- The tilting wrist of a robot arm. It holds the last drive and its motor.
- Datum: tilt axis, at the fork's centre. The fork's cheeks are 34.5 mm either side.
- Tilt reducer, on one side: output face 28.5 from centre, 49 across, eight M3 threads on a 42 circle.
- Other cheek, which is screwed on after the housing is in: a 65 bore, which the housing may enter without touching. Cables enter there, under a 63 cap at 49 from centre, with two M3 on a 56 circle.
- Last reducer: face 75 ahead, 70 across, 50 pilot, eight M3 on a 64 circle.
- Its motor: 38 square, 82 long, face 53 ahead, 30 spigot, four M3 on a 45 circle. Between reducer and motor sits a shaft seal, 8 x 30 x 7.
- Rear cover: seat 36 behind the axis, four M3, 53 apart across and 71 in height.
- Stop: a 6 mm pin at radius 36 above the axis runs in a slot in the second cheek.
- Loads: 18 N m peak; 3 kg tool. 300 a year.

The motor's length settles the layout: it has to go in from behind and end at the back, so the housing is an open-backed box that narrows to a round nose. That is a casting. I pour it in A356 on one core, with walls of 5 mm, and mill the reducers' and motor's seats in four set-ups.

The box is 63 mm wide, which leaves 3 mm to each cheek. On the drive side a 5 mm wall takes the reducer's screws from inside: 18 N m over eight screws at 21 mm radius is 107 N each.

On the other side a 63 mm trunnion with a 49 mm bore runs clear in the cheek by 1 mm. Its 7 mm wall holds the cap's threads, and cables pass through its middle.

The nose is 60 mm across and widens to a 70 mm flange, 6.5 mm thick, for the last reducer's eight threads.

The part in build123d (millimetres):

```python
"""Tilt housing."""

import math
from collections import namedtuple
from functools import cache
from build123d import *

PX = (1, 0, 0)
NX = (-1, 0, 0)
PY = (0, 1, 0)
NY = (0, -1, 0)
PZ = (0, 0, 1)
ORIGIN = (0, 0, 0)
WRIST_LENGTH = 96
DRAFT = 1  # on the castings
STOCK = 2  # left on cast faces that are machined
SEAT_GRIP = 0.02
BLEND = 3  # lower edge of the oval pad
LEAD_IN = 0.5  # chamfer on bores, spigots and shaft ends
PITCH = {3: 0.5, 4: 0.7, 5: 0.8, 6: 1, 8: 1, 19: 1}
CLEAR = {3: 3.4, 4: 4.5, 5: 5.5, 6: 6.6}
HEAD = {3: 5.5, 4: 7, 5: 8.5, 6: 10}
DRILL_POINT = 140
LARGE_DOWEL = (6, 16)
MARK_W, MARK_LENGTH, MARK_DEPTH = 1.6, 8, 2  # a pair of notches across each joint lines up at its zero
Servo = namedtuple("Servo", "watts frame spigot spigot_h circle screw flange shaft reach flat flat_length end_screw brake encoder length sockets lids grams")
SERVO_50 = Servo(50, 38, 30, 2.5, 45, 3, 5, 8, 25, 0.5, 12, 3, 39, 58, 82, (48, 66), (), 460)
Gear = namedtuple("Gear", "size ratio od ring_h ring_circle ring_screws pilot out_d out_circle out_screws screw length flex_d roller bore flat hub_from shaft_end web end_screw grams")
HAT_14 = Gear(14, 100, 70, 13, 64, 8, 52, 49, 42, 8, 3, 18, 35.4, 1.8, 6, 0.5, 4, 11.5, 2, 3, 330)
CUP_14 = Gear(14, 80, 70, 11, 64, 8, 50, 44, 31.5, 4, 3, 21, 35.4, 2.5, 8, 0.5, -9, 3, 2.5, 3, 450)
J5_FACE = -46.5
TILT_HALF_W, TILT_HALF_H, TILT_BACK, TILT_WALL, TILT_CORNER = 31.5, 41, 36, 5, 4
NOSE_D, NOSE_FROM, NOSE_FLANGE_FROM, TILT_CONE_FROM = 60, -60, -68.5, -36
J6_FACE, J6_MOTOR_FACE = CUP_14.length - WRIST_LENGTH, -53
TILT_SEAT, TILT_SEAT_WALL, TILT_PAD, TILT_PAD_Y = J5_FACE + HAT_14.length, 5, (42, 18), -47
TRUNNION_D = 63
TRUNNION_BORE = 49
TRUNNION_TO = 49
TRUNNION_CIRCLE = 56
J5_STOP_R = 36
J5_STOP_SUNK = 8
TAIL_SCREWS = [(x, z) for x in (-26.5, 26.5) for z in (-35.5, 35.5)]


def plane(at, way):
    """The plane through a point that faces one of the six ways; on upright planes its y is up."""
    return Plane(at, x_dir={PX: PY, NX: NY, PY: NX}.get(tuple(way), PX), z_dir=way)


def polar(r, angle):
    return r * math.cos(math.radians(angle)), r * math.sin(math.radians(angle))


def spots(at, way, points):
    return [plane(at, way).from_local_coords(p) for p in points]


def ring(at, way, circle, count, half_step=False):
    """The points of a bolt circle."""
    return spots(at, way, [polar(circle / 2, 360 / count * (k + half_step / 2)) for k in range(count)])


def rounded(w, h, r=0, centre=(0, 0)):
    with BuildSketch() as sketch, Locations(centre):
        if 2 * r >= min(w, h):
            Circle(w / 2) if w == h else SlotOverall(max(w, h), min(w, h), rotation=90 * (h > w))
        else:
            RectangleRounded(w, h, r) if r else Rectangle(w, h)
    return sketch.sketch


def disc(d, centre=(0, 0)):
    return rounded(d, d, d / 2, centre)


def polygon(points):
    """A face through (x, y) or (x, y, corner radius) points."""
    turning = sum(a[0] * b[1] - b[0] * a[1] for a, b in zip(points, [*points[1:], points[0]]))
    with BuildSketch() as sketch:
        Polygon(*[p[:2] for p in (points if turning > 0 else points[::-1])], align=None)
        for x, y, r in (p for p in points if len(p) > 2):
            fillet(sketch.vertices().sort_by_distance((x, y, 0))[0], r)
    return sketch.sketch


def octagon(w, h, corner):
    with BuildSketch() as sketch:
        Rectangle(w, h)
        chamfer(sketch.vertices(), corner)
    return sketch.sketch


def pull(sketch, on, length, taper=0, both=False, mode=Mode.ADD):
    """Extrudes a sketch from a plane into the part that is being built; a taper narrows it away from the plane."""
    with BuildPart() as body:
        extrude(sketch, amount=abs(length), taper=taper)
        if both or length < 0:
            mirror(about=Plane.XY, mode=Mode.ADD if both else Mode.REPLACE)
    add(on.location * body.part, mode=mode)


def turn(section, at=ORIGIN, way=PZ, mode=Mode.ADD):
    """Revolves a section (r, z) about the axis through a point."""
    with BuildPart() as body:
        revolve(Plane.XZ * polygon(section), Axis.Z)
    add(plane(at, way).location * body.part, mode=mode)


def skim(at, way):
    """Faces off all that stands beyond a plane."""
    pull(rounded(900, 900), plane(at, way), 60, mode=Mode.SUBTRACT)


Holes = namedtuple("Holes", "note points way d depth kind through seat over", defaults=("drill", True, None, 0))
Bore = namedtuple("Bore", "note at way d depth fit lead over", defaults=(False, LEAD_IN, 0))
Pocket = namedtuple("Pocket", "note at way outline depth over", defaults=(0,))


def clearance(note, points, way, screw, depth, sunk=0, over=0):
    return Holes(note, points, way, CLEAR[screw], depth, seat=(HEAD[screw] + 1, sunk) if sunk or over else None, over=over)


def tapped(note, points, way, screw, depth, through=False, seat=None, over=0):
    return Holes(note, points, way, screw, depth, "tap", through, seat, over)


def reamed(note, points, way, d, depth, through=False, seat=None, over=0):
    return Holes(note, points, way, d, depth, "ream", through, seat, over)


def zero_mark(axis_at, way, r, angle, depth=MARK_DEPTH):
    """A radial notch in a face, across its edge at that radius."""
    return Pocket("zero mark", axis_at, way, rounded(MARK_LENGTH, MARK_W, MARK_W, (r, 0)).rotate(Axis.Z, angle), depth)


def pilot_hole(holes):
    """Diameter and full depth of the drilled hole."""
    if holes.kind == "tap":
        return holes.d - PITCH[holes.d], holes.depth + 2.5 * PITCH[holes.d] * (not holes.through)
    if holes.kind == "ream":
        return round(holes.d - 0.2, 1), holes.depth + (not holes.through)
    return holes.d, holes.depth


def machine(features):
    """Cuts holes, bores and pockets into the part that is being built."""
    for f in features:
        if isinstance(f, Pocket):
            pull(f.outline, plane(f.at, f.way).offset(f.over), -f.depth - f.over, mode=Mode.SUBTRACT)
        elif isinstance(f, Bore):
            r = f.d / 2
            mouth = [(r, -f.lead), (r + f.lead, 0), (r + f.lead, 0.01)] if f.lead else [(r, f.over)]
            turn([(0, -f.depth), (r, -f.depth), *mouth, (0, mouth[-1][1])], f.at, f.way, Mode.SUBTRACT)
        else:
            drill, deep = pilot_hole(f)
            r, top = f.d / 2, f.over + 0.01
            tip = [(0, -deep - 1), (r, -deep - 1)] if f.through else [(0, -deep - drill / 2 / math.tan(math.radians(DRILL_POINT / 2))), (drill / 2, -deep)]
            step = [(drill / 2, -f.depth), (r, -f.depth)] if drill < f.d and not f.through else []
            mouth = [(r, -f.seat[1]), (f.seat[0] / 2, -f.seat[1]), (f.seat[0] / 2, top)] if f.seat else [(r, top)]
            with BuildPart(mode=Mode.PRIVATE) as tool:
                turn([*tip, *step, *mouth, (0, top)])
            add([plane(p, f.way).location * tool.part for p in f.points], mode=Mode.SUBTRACT)


def band(middle, width):
    with BuildSketch() as outline:
        Circle((middle + width) / 2)
        Circle((middle - width) / 2, mode=Mode.SUBTRACT)
    return outline.sketch


def motor_holes(servo, at, way):
    return ring(at, way, servo.circle, 4, True)


def lip(d):
    """What is milled away round a lip of that diameter."""
    return band(d + 12, 12)


TILT_INNER = TILT_SEAT + TILT_SEAT_WALL
NOSE_FLOOR = J6_MOTOR_FACE - 10


@cache
def tilt_blank():
    """A box that runs out in a cone to the round nose, parted on x = 0."""
    w, h, rear = TILT_HALF_W, TILT_HALF_H, TILT_BACK + STOCK + 0.5
    nose, flange, front = NOSE_D / 2, CUP_14.od / 2, J6_FACE - STOCK - 0.5
    with BuildPart() as blank:
        pull(polygon([(0, h + 0.3), (-w, h - 0.3, TILT_CORNER), (-w, 0.3 - h, TILT_CORNER), (0, -h - 0.3), (w, 0.3 - h, TILT_CORNER), (w, h - 0.3, TILT_CORNER)]), plane((0, rear + 2, 0), NY), rear + 2 - NOSE_FROM)
        turn([(0, NOSE_FROM), (nose, NOSE_FROM), (nose + 24, TILT_CONE_FROM), (nose + 24, rear + 2), (0, rear + 2)], way=PY, mode=Mode.INTERSECT)
        turn([(0, front - 2), (flange, front - 2), (flange, NOSE_FLANGE_FROM - 0.3), (nose, NOSE_FLANGE_FROM + 0.3, 2), (nose, NOSE_FROM), (0, NOSE_FROM)], way=PY)
        pull(rounded(rear - front, 100, 0, ((rear + front) / 2, 0)), Plane.YZ, 40, DRAFT, True, Mode.INTERSECT)
        pull(disc(TRUNNION_D + 4.8), Plane.YZ.offset(w - 1), TRUNNION_TO + STOCK - w + 1, DRAFT)
        with BuildPart():  # the oval pad under the cone
            pull(rounded(TILT_PAD[0], TILT_PAD[1] + 0.2, TILT_PAD[1], (0, TILT_PAD_Y)), Plane.XY.offset(-20), 20 - h)
            fillet(edges().group_by(Axis.Z)[0], BLEND)
            pull(rounded(TILT_PAD[1], 2 * h - 0.4, 0, (TILT_PAD_Y, 0)), Plane.YZ, w, DRAFT, True, Mode.INTERSECT)
    return blank.part


@cache
def tilt_room():
    """Inside."""
    floor, bore = J6_MOTOR_FACE + STOCK, TRUNNION_BORE / 2 - STOCK
    with BuildPart() as room:
        pull(octagon(2 * (TILT_HALF_W - TILT_WALL), 2 * (TILT_HALF_H - TILT_WALL), 8), plane((0, floor, 0), PY), TILT_BACK + 30 - floor)
        turn([(0, floor), (31, floor), (51, floor + 20), (51, 80), (0, 80)], way=PY, mode=Mode.INTERSECT)
        pull(disc(TRUNNION_BORE + 12), Plane.YZ.offset(TILT_INNER + STOCK), -10, mode=Mode.SUBTRACT)
        turn([(0, 0), (bore, 0), (bore, TRUNNION_TO + STOCK), (bore - 1.5, TRUNNION_TO + 20), (0, TRUNNION_TO + 20)], way=PX)
        pull(disc(SERVO_50.spigot - 2 * STOCK), plane((0, floor + 1, 0), NY), 20)
        pull(disc(CUP_14.pilot - 2 * STOCK), plane((0, NOSE_FLOOR - STOCK, 0), NY), 35)
    return room.part


TILT_WORK = [
    Bore("J5 output pilot", (-TILT_HALF_W, 0, 0), NX, HAT_14.out_d, TILT_SEAT + TILT_HALF_W, True),
    clearance("J5 output screws", ring((TILT_SEAT, 0, 0), NX, HAT_14.out_circle, HAT_14.out_screws, True), NX, 3, TILT_SEAT_WALL),
    zero_mark((-TILT_HALF_W, 0, 0), NX, TILT_HALF_H, -90, TILT_CORNER),
    Pocket("trunnion", (TRUNNION_TO, 0, 0), PX, lip(TRUNNION_D), TRUNNION_TO - TILT_HALF_W),
    reamed("stop pin", [Vector(TILT_HALF_W, 0, J5_STOP_R)], PX, LARGE_DOWEL[0] - SEAT_GRIP, J5_STOP_SUNK),
    tapped("cap screws", ring((TRUNNION_TO, 0, 0), PX, TRUNNION_CIRCLE, 2), PX, 3, 7.5),
    Bore("trunnion bore", (TRUNNION_TO, 0, 0), PX, TRUNNION_BORE, TRUNNION_TO - TILT_HALF_W + TILT_WALL + 1),
    Bore("seat of the J5 output screws", (TILT_INNER + STOCK, 0, 0), PX, TRUNNION_BORE - 0.4, STOCK, lead=0, over=0.5),
    Pocket("motor seat", (0, J6_MOTOR_FACE, 0), PY, rounded(SERVO_50.frame + 4, SERVO_50.frame + 4, 8.5), 0, STOCK + 0.5),
    tapped("cover screws", spots((0, TILT_BACK, 0), PY, TAIL_SCREWS), PY, 3, 8),
    Bore("J6 reducer pilot", (0, J6_FACE, 0), NY, CUP_14.pilot, NOSE_FLOOR - J6_FACE, True),
    Bore("seal seat and motor pilot", (0, NOSE_FLOOR, 0), NY, SERVO_50.spigot, J6_MOTOR_FACE - NOSE_FLOOR, True),
    tapped("J6 reducer screws", ring((0, J6_FACE, 0), NY, CUP_14.ring_circle, CUP_14.ring_screws), NY, 3, NOSE_FLANGE_FROM - J6_FACE, True),
    tapped("motor screws", motor_holes(SERVO_50, (0, NOSE_FLOOR, 0), NY), NY, 3, J6_MOTOR_FACE - NOSE_FLOOR, True),
]

with BuildPart() as housing:
    add(tilt_blank())
    add(tilt_room(), mode=Mode.SUBTRACT)
    for at, way in (((0, TILT_BACK, 0), PY), ((0, J6_FACE, 0), NY), ((TRUNNION_TO, 0, 0), PX)):
        skim(at, way)
    machine(TILT_WORK)

result = housing.part
```
